We need the piece that holds a servo motor in line with a drive screw. Take the screw's axis as centre and measure z from the bearing block's face toward the motor.

The bearing block offers a 38 H7 bore, four M4 threads at ±22 across and ±10 up, and a 5 mm dowel 24.5 below the axis that stands out 6. The motor has a 60 square flange 6 thick, a pilot 50 across and 3 long, and four M5 x 16 screws on a 70 circle. Its shaft is 30 long and must end at z 0, where a coupling 30 across grips it up to z 13.

Peak torque is 1.91 N m and the motor weighs 0.85 kg. The motor goes on last and must come off alone. Stay within the flange's outline. Yearly need: 500.

The shaft's length sets this bracket's: 30 mm from face to face. It is 60 mm square like the flange, milled from 6061-T6 in two set-ups and anodised.

Alignment matters most. A spigot 37.96 across and 3 long centres the bracket in the bearing block, and a 50 H7 recess 3.5 deep centres the motor. The dowel stops rotation; it takes 1.91 / 0.0245 = 78 N. Its hole is round and close, so it also holds the bracket's height: the spigot has only 0.02 mm of play a side, and the 24.5 must be true within 0.01 in both parts. A 34 mm bore leaves 2 mm round the coupling.

The M4 screws have to sit partly under the motor's pilot, because the bore and the flange screws take the rest of the face. I sink them 8 mm, so their 4 mm heads end 0.5 mm below the recess floor. The bracket then stays bolted when the motor is removed. The M5 threads are 12 deep for 10 mm of screw.

The part in FreeCAD (millimetres):

```python
"""Motor bracket. Along z, from the face that meets the bearing block."""

import math
import FreeCAD as App
import Part
from FreeCAD import Vector

SIDES = (-1, 1)
PITCH = {3: 0.5, 4: 0.7, 5: 0.8, 6: 1}  # ISO coarse threads
CLEAR = {3: 3.4, 4: 4.5, 5: 5.5, 6: 6.6}  # ISO 273 clearance holes
COUNTERBORE = {4: 8, 5: 9.5}
POINT = 140  # drill point, degrees
LEAD_IN = 0.5  # chamfer on bores, spigots and dowel holes
DOWEL_D = 5
DOWEL_DEEP = 7
BRACKET_L = 30
CHAMBER_D = 38
BRACKET_R = 3
BRACKET_BORE = 34
BRACKET_SPIGOT = 3
BRACKET_PLAY = 0.04
BRACKET_GRIP = 22
BRACKET_SCREWS = [(a * 22, b * 10) for a in SIDES for b in SIDES]
BRACKET_DOWEL_Z = -24.5
MOTOR_W = 60
PILOT_D = 50
PILOT_DEEP = 3.5
MOTOR_PCD = 70
MOTOR_TAP = 12
MOTOR_SCREWS = [(a * MOTOR_PCD / 2 / math.sqrt(2), b * MOTOR_PCD / 2 / math.sqrt(2)) for a in SIDES for b in SIDES]


def turned(*outline):
    """A solid of revolution about z through the points (diameter, z)."""
    points = [Vector(d / 2, 0, z) for d, z in outline]
    profile = Part.Face(Part.makePolygon(points + points[:1]))
    return profile.revolve(Vector(0, 0, 0), Vector(0, 0, 1), 360)


def point_length(d):
    return d / 2 / math.tan(math.radians(POINT / 2))


def core_depth(m, depth):
    return depth + 3 * PITCH[m]


def tapped(m, depth):
    core, deep = m - PITCH[m], core_depth(m, depth)
    return turned((0, 0), (m, 0), (m, -depth), (core, -depth), (core, -deep), (0, -deep - point_length(core)))


def reamed(d, depth):
    core, deep = d - 0.2, depth + 1
    return turned((0, 0), (d + 2 * LEAD_IN, 0), (d, -LEAD_IN), (d, -depth), (core, -depth), (core, -deep), (0, -deep - point_length(core)))


def bored(d, depth, edge=LEAD_IN):
    return turned((0, 0), (d + 2 * edge, 0), (d, -edge), (d, -depth), (0, -depth))


bracket = Part.makeBox(MOTOR_W, MOTOR_W, BRACKET_L, Vector(-MOTOR_W / 2, -MOTOR_W / 2, 0))
bracket = bracket.makeFillet(BRACKET_R, [e for e in bracket.Edges if e.BoundBox.ZLength > BRACKET_L / 2])

spigot = Part.makeCylinder((CHAMBER_D - BRACKET_PLAY) / 2, BRACKET_SPIGOT, Vector(0, 0, -BRACKET_SPIGOT))
spigot = spigot.makeChamfer(LEAD_IN, [e for e in spigot.Edges if e.CenterOfMass.z < -BRACKET_SPIGOT + 0.01])
bracket = bracket.fuse(spigot).removeSplitter()

# H7: the motor's pilot
bracket = bracket.cut(bored(PILOT_D, PILOT_DEEP).translated(Vector(0, 0, BRACKET_L)))
bracket = bracket.cut(Part.makeCylinder(BRACKET_BORE / 2, BRACKET_L + BRACKET_SPIGOT + 2, Vector(0, 0, -BRACKET_SPIGOT - 1)))

for x, y in BRACKET_SCREWS:
    bracket = bracket.cut(Part.makeCylinder(COUNTERBORE[4] / 2, BRACKET_L - BRACKET_GRIP, Vector(x, y, BRACKET_GRIP)))
    bracket = bracket.cut(Part.makeCylinder(CLEAR[4] / 2, BRACKET_L + 2, Vector(x, y, -1)))

for x, y in MOTOR_SCREWS:
    bracket = bracket.cut(tapped(5, MOTOR_TAP).translated(Vector(x, y, BRACKET_L)))

dowel = reamed(DOWEL_D, DOWEL_DEEP)
dowel.Placement = App.Placement(Vector(0, BRACKET_DOWEL_Z, 0), App.Rotation(Vector(1, 0, 0), 180))
bracket = bracket.cut(dowel)

result = bracket.removeSplitter()
Part.show(result)
```
